- Needed: 40 a year, for the right front motor of a small four-rotor aircraft. It may break in a crash and must come off with a hand key.
- Datum: motor axis at the motor's mounting face; x outboard, y forward, z up.
- Motor: 25 mm base with four M3 threads, 3 mm deep, on a 16 mm circle at 45° to the leads; winding starts at z 3.8. Cooling windows lie 9 mm out, at 90°, 180° and 270° from the leads, which leave toward the body. The shaft's end screw needs room in the middle.
- Floor plate at z −36: M3 screws standing 5 mm proud at (−66.5, 5.4) and (−66.7, −12.9); pegs 2 mm across, 1.6 high, at (−61.9, 3.6) and (−62.4, −10.3).
- Deck at z 0, fitted later: M3 screws up to 14 mm deep at (−68.4, 6.1) and (−68.4, −13.9).
- Three leads, 5.6 mm abreast, run along the top and drop to the body between the screws.
- Load without the deck: 15 N upward. Surroundings reach 60 °C.

Motor face and deck share one plane, so the arm gets a flat top and prints on it in PETG. Thrust then bends it along the layers, and the belly, deepening from 7 to 36 mm, needs no support.

The waist is about 6.5 mm wide. At 28 mm from the motor, where it is about 23 mm deep, it sees 15 × 28 × 6 / (6.5 × 23²) = 0.7 MPa.

The root forks into two 8.4 mm bosses, leaving 11.6 mm for the leads. Brass inserts take the screws at both ends. Tightened to 0.2 N m, each screw pulls 330 N, and the foot resists 330 × (6.1 + 5.9) = 4.0 N m about its inner edge; thrust asks 15 × 72.6 = 1.1 N m. Peg holes are 2.6 mm, to forgive print scatter.

Under the pad a seat leaves 6.6 mm. An M3 × 10 screw with a 0.8 mm washer then enters the motor by 2.6 mm and stops 1.2 mm short of the winding. Three 3.6 mm holes continue the cooling windows.

The model, in build123d:

```python
"""Front right arm."""

import math
from build123d import *

DIAGONAL = 250
MOTOR_XY = DIAGONAL / 2 / math.sqrt(2)
PLATE_T = 5  # the floor plate: alone it bears full thrust; landings and knocks need the deck, which ties the roots at their upper ends
ROOT_H = 36
TOP = PLATE_T + ROOT_H  # from the floor plate's underside up to the arm's top, which carries the deck
FRONT_BOSSES = [(20, 94.5), (20, 74.5)]
BOSS_R = 4.2
EDGE = 0.4  # chamfer at the print bed, and lead-in of the holes
M3_CLEAR = 3.4
INSERT_D = 4
LONG_INSERT = 6
INSERT_ROOM = 1  # for the melt under an insert
INSERT_SUNK = EDGE  # the lower inserts end under their lead-in, so that each foot seats on its whole face
FOOT_SCREW = 2  # an arm's lower screws stand so far out along its prongs, which leaves a solid toe for the thrust to press on
PEG_AT = 7
PEG_D, PEG_H, PEG_PLAY, PEG_ROOM = 2, 1.6, 0.6, 0.6  # the play takes up the scatter of two prints, and the countersunk screws centre each foot
TOP_SCREW = 14
PAD_R, PAD_T = 15.2, 7
PAD_BEVEL = (6, 2.5)  # the pad thins toward the arm's tip
MOTOR_PCD = 16  # "16 x 16" motor face: four M3, opposite holes 16 apart
SHAFT_CLEAR = 6.5
WASHER_SEAT = 6.6  # under the pad's top: the screws go 2.6 into the motor's base, and end 1.2 short of its winding
SEAT_AT_SHAFT, SEAT_AT_WASHER, SEAT_AT_VENT = 13, 9.6, 7.2  # the circles that make up that seat
VENT_R, VENT_D, VENTS = 9, 3.6, (3, 90, 270)  # the three cooling windows of the motor's base go on through the pad
CROTCH_R = 1.2
FRONT_ARM = dict(
    motor=(MOTOR_XY, MOTOR_XY), bosses=FRONT_BOSSES, prongs=(-21, 31), crotch=(-53, -2.5),
    leading=(55, [(-57, 4.5), (-42, 1.5), (-28, 1.3), (-18.5, 2.8)], 148),
    trailing=(220, [(-18.5, -5.8), (-28, -5.2), (-42, -6), (-56, -9.8)], -47),
    rear_cheek=(112, [(-59.5, -6.3)], -66), front_cheek=(78, [(-60, 0.3)], -98),
    belly=[(0, PAD_T), (20, 19), (41, 29.5), (61, ROOT_H)])  # along the arm, and below its top
FLIP = Rot(180, 0, 0)


def polar(centre, radius, angle):
    return Vector(centre) + Vector(radius, 0).rotate(Axis.Z, angle)


def turned(profile):
    """A half section (radius, z), to be revolved about Z."""
    with BuildSketch(Plane.XZ) as half:
        Polygon(*profile, align=None)
    return half.sketch


def blind_hole(d, depth):
    """From z = 0 down, with a lead-in."""
    r = d / 2
    with BuildPart() as hole:
        revolve(turned([(0, 0), (r + EDGE, 0), (r, -EDGE), (r, -depth), (0, -depth)]), Axis.Z)
    return hole.part


def insert_seat(length, sunk=0):
    return blind_hole(INSERT_D, sunk + length + INSERT_ROOM)


def peg_hole():
    return blind_hole(PEG_D + PEG_PLAY, PEG_H + PEG_ROOM)


def heading(arm):
    """The way from an arm's motor to the middle of its root, in degrees."""
    way = (Vector(arm["bosses"][0]) + Vector(arm["bosses"][1])) / 2 - Vector(arm["motor"])
    return math.degrees(math.atan2(way.Y, way.X))


def on_prongs(arm, out):
    """A place on each prong of the fork, so far out from its boss."""
    return [tuple(polar(boss, out, way))[:2] for boss, way in zip(arm["bosses"], arm["prongs"])]


def arm_outline(arm):
    """Pad, waist and the two prongs of the fork, clockwise from the front boss."""
    front, rear = (Vector(boss) - Vector(arm["motor"]) for boss in arm["bosses"])
    circles = [(front, BOSS_R, 1), ((0, 0), PAD_R, 1), (rear, BOSS_R, 1), (arm["crotch"], CROTCH_R, -1)]
    edges = [arm[name] for name in ("leading", "trailing", "rear_cheek", "front_cheek")]
    with BuildSketch() as outline:
        with BuildLine():
            for k, (leaves, points, meets) in enumerate(edges):
                (a, a_r, a_sense), (b, b_r, b_sense) = circles[k], circles[(k + 1) % 4]
                ways = [polar((0, 0), 1, leaves - 90 * a_sense), polar((0, 0), 1, meets - 90 * b_sense)]
                Spline(polar(a, a_r, leaves), *points, polar(b, b_r, meets), tangents=ways)
                TangentArc(polar(b, b_r, meets), polar(b, b_r, edges[(k + 1) % 4][0]), tangent=ways[1])
        make_face()
    return outline.sketch


arm = FRONT_ARM

bosses, screws, pegs = ([Vector(p) - Vector(arm["motor"]) for p in on_prongs(arm, out)] for out in (0, FOOT_SCREW, PEG_AT))
along = polar((0, 0), 1, heading(arm))
belly, tip = [(s, -depth) for s, depth in arm["belly"]], -PAD_R - 0.1
upper_seat, lower_seat, peg_seat = insert_seat(LONG_INSERT), insert_seat(LONG_INSERT, INSERT_SUNK), peg_hole()
with BuildPart() as part:
    extrude(arm_outline(arm), amount=ROOT_H, dir=(0, 0, -1))
    chamfer(part.faces().sort_by(Axis.Z)[-1].edges(), EDGE)
    with BuildSketch(Plane((0, 0, 0), x_dir=along, z_dir=along.cross(Vector(0, 0, 1)))):
        with BuildLine():
            Spline(*belly)
            Polyline(belly[-1], (belly[-1][0], -TOP), (tip, -TOP), (tip, PAD_BEVEL[1] - PAD_T), (tip + PAD_BEVEL[0], -PAD_T), belly[0])
        make_face()
    extrude(amount=3 * PAD_R, both=True, mode=Mode.SUBTRACT)
    # an insert in the top of each boss
    with Locations(*bosses):
        Hole(M3_CLEAR / 2, TOP_SCREW)
        add(upper_seat, mode=Mode.SUBTRACT)
    # an insert and a peg's hole in each foot
    for places, seat in ((screws, lower_seat), (pegs, peg_seat)):
        with Locations(*(Pos(p.X, p.Y, -ROOT_H) * FLIP for p in places)):
            add(seat, mode=Mode.SUBTRACT)
    # the motor's face: shaft, screws, vents, and one flat seat for the four washers
    with Locations(Rot(0, 0, heading(arm))):
        CounterSinkHole(SHAFT_CLEAR / 2, SHAFT_CLEAR / 2 + EDGE, counter_sink_angle=90)
        with PolarLocations(MOTOR_PCD / 2, 4, 45):
            CounterSinkHole(M3_CLEAR / 2, M3_CLEAR / 2 + EDGE, counter_sink_angle=90)
        with PolarLocations(VENT_R, *VENTS):
            Hole(VENT_D / 2)
    with BuildSketch(Plane((0, 0, -WASHER_SEAT), x_dir=along, z_dir=(0, 0, 1))):
        Circle(SEAT_AT_SHAFT / 2)
        with PolarLocations(MOTOR_PCD / 2, 4, 45):
            Circle(SEAT_AT_WASHER / 2)
        with PolarLocations(VENT_R, *VENTS):
            Circle(SEAT_AT_VENT / 2)
    extrude(amount=-ROOT_H, mode=Mode.SUBTRACT)

result = part.part
```
